It holds a wheel servo by its lower lug and ties a robot's inner and outer frame angles together, so that servo and wheel shaft stay in line. Datum: x from the axle, y outward from the robot's centre plane, z up from the lowest permitted level.

1. Inner leg: z 5–8, out to y 55, notched at x ±14.5 from y 33.5 outward. Floor underside: z 8.
2. Outer leg: z 0–2, from y 74 to a wall at y 112.
3. Servo lug: 28 mm wide, y 52–55; M3 screws enter from outside at x ±8.5, z 5.
4. M3 holes in inner leg and floor at x 18.5, y 38.5 and 47.5; in the outer leg at x 21, y 87.5 and 98.5, with threads above. Reamed 3.05 mm holes in the outer leg at x 21, y 79 and 107.
5. Loads: 2.4 N m about the axle; 58 N upward and 46 N sideways, both at y 140.5, z −30.
6. Two a year.

One stiff piece has to reach from the lug to the outer leg, so I mill it from 6061-T6 flat bar, 8 mm thick.

A 24 mm wide nose rises through the inner leg's notch to the floor and backs the lug. Its M3 threads are 8 mm deep. At stall each lug screw takes 2.4/0.017 = 141 N.

The arm is 12 mm wide and starts at x 15, which clears the lug's corner by 1 mm. A 1.5 mm radius relieves the inside corner there. The arm is 5 mm thick under the inner leg, 8 mm between the legs and 6 mm over the outer one. If the arm takes the whole wheel load, its 5 mm neck at y 52 bends at (58 × 88.5 + 46 × 32.5)/50 = 133 MPa, about half of what the alloy stands.

Two pressed 3 mm dowels, 28 mm apart, fix the arm to the outer leg, because screws in clearance holes could slip and spoil the alignment.

The model, in CadQuery:

```python
"""Servo bracket. x = 0 lies under the axle. The nose rises through the inner leg's notch and takes the servo's lug; the arm runs under that leg and over the outer one."""

import cadquery as cq

CLEARANCE = 30
M3 = 3
M3_CLEAR = 3.4
M3_SINK = 6.72
GRIP = 0.02  # interference of the dowels
FLOOR_T, FLOOR_Z = 2, 40  # its top face
UNDER_FLOOR = FLOOR_Z - FLOOR_T
INNER_Y = 5
INNER_LEG = 50
INNER_T = 3
INNER_Z = UNDER_FLOOR - INNER_T
OUTER_Y = 114
OUTER_LEG = 40
OUTER_T = 2
SERVO_Y = 12
LUG_AT = 40
LUG_PITCH = 17
LUG_HOLE = 5
LUG_Y, LUG_Z = SERVO_Y + LUG_AT, FLOOR_Z - LUG_HOLE
BRACKET_W, BRACKET_T, BRACKET_H, BRACKET_NOSE = 18, INNER_Z - CLEARANCE, UNDER_FLOOR - CLEARANCE, 24
BRACKET_PITCH, BRACKET_ROWS, BRACKET_TAP = 37, 9, 8
BRACKET_Y = LUG_Y - BRACKET_W / 2
BOLT_ROWS = [BRACKET_Y + k * BRACKET_ROWS / 2 for k in (-1, 1)]
ARM_X, ARM_W, ARM_END, ARM_RELIEF = 21, 12, OUTER_Y - OUTER_T - 1, 1.5  # from the axle, toward the robot's middle
ARM_STEPS = (INNER_Y + INNER_LEG + 0.5, OUTER_Y - OUTER_LEG - 0.5)  # its full height lies between the two legs
ARM_SCREW_Y = (87.5, 98.5)
ARM_DOWEL_Y = (79, 107)
DOWEL_D = 3


def block(x, y, z):
    """A box between two values of each of x, y and z."""
    return (
        cq.Workplane("XY")
        .box(abs(x[1] - x[0]), abs(y[1] - y[0]), abs(z[1] - z[0]))
        .translate((sum(x) / 2, sum(y) / 2, sum(z) / 2))
    )


nose, arm, back = BRACKET_NOSE / 2, (ARM_X - ARM_W / 2, ARM_X + ARM_W / 2), LUG_Y - BRACKET_W
bracket = (
    cq.Workplane("XY")
    .moveTo(-nose, back)
    .lineTo(arm[1], back)
    .lineTo(arm[1], ARM_END)
    .lineTo(arm[0], ARM_END)
    .lineTo(arm[0], LUG_Y)
    .threePointArc((arm[0] - ARM_RELIEF, LUG_Y - ARM_RELIEF), (arm[0] - 2 * ARM_RELIEF, LUG_Y))  # room for the lug's corner
    .lineTo(-nose, LUG_Y)
    .close()
    .extrude(BRACKET_H)
    .cut(block((nose, arm[1]), (back, ARM_STEPS[0]), (BRACKET_T, BRACKET_H)))
    .cut(block(arm, (ARM_STEPS[1], ARM_END), (0, OUTER_T)))
)

# from below, where the workplane's own x runs along y
bracket = (
    bracket.copyWorkplane(cq.Workplane("YX"))
    .pushPoints([(y, BRACKET_PITCH / 2) for y in BOLT_ROWS])
    .cskHole(M3_CLEAR, M3_SINK, 90)
    .pushPoints([(y, ARM_X) for y in ARM_SCREW_Y])
    .hole(M3_CLEAR)
    .pushPoints([(y, ARM_X) for y in ARM_DOWEL_Y])
    .hole(DOWEL_D - GRIP)
)

# the lug's screws, tapped at the far end
bracket = (
    bracket.copyWorkplane(cq.Workplane("XZ", origin=(0, back, 0)))
    .pushPoints([(k * LUG_PITCH / 2, LUG_Z - CLEARANCE) for k in (-1, 1)])
    .cboreHole(M3, M3_CLEAR, BRACKET_W - BRACKET_TAP)
)

result = bracket
```
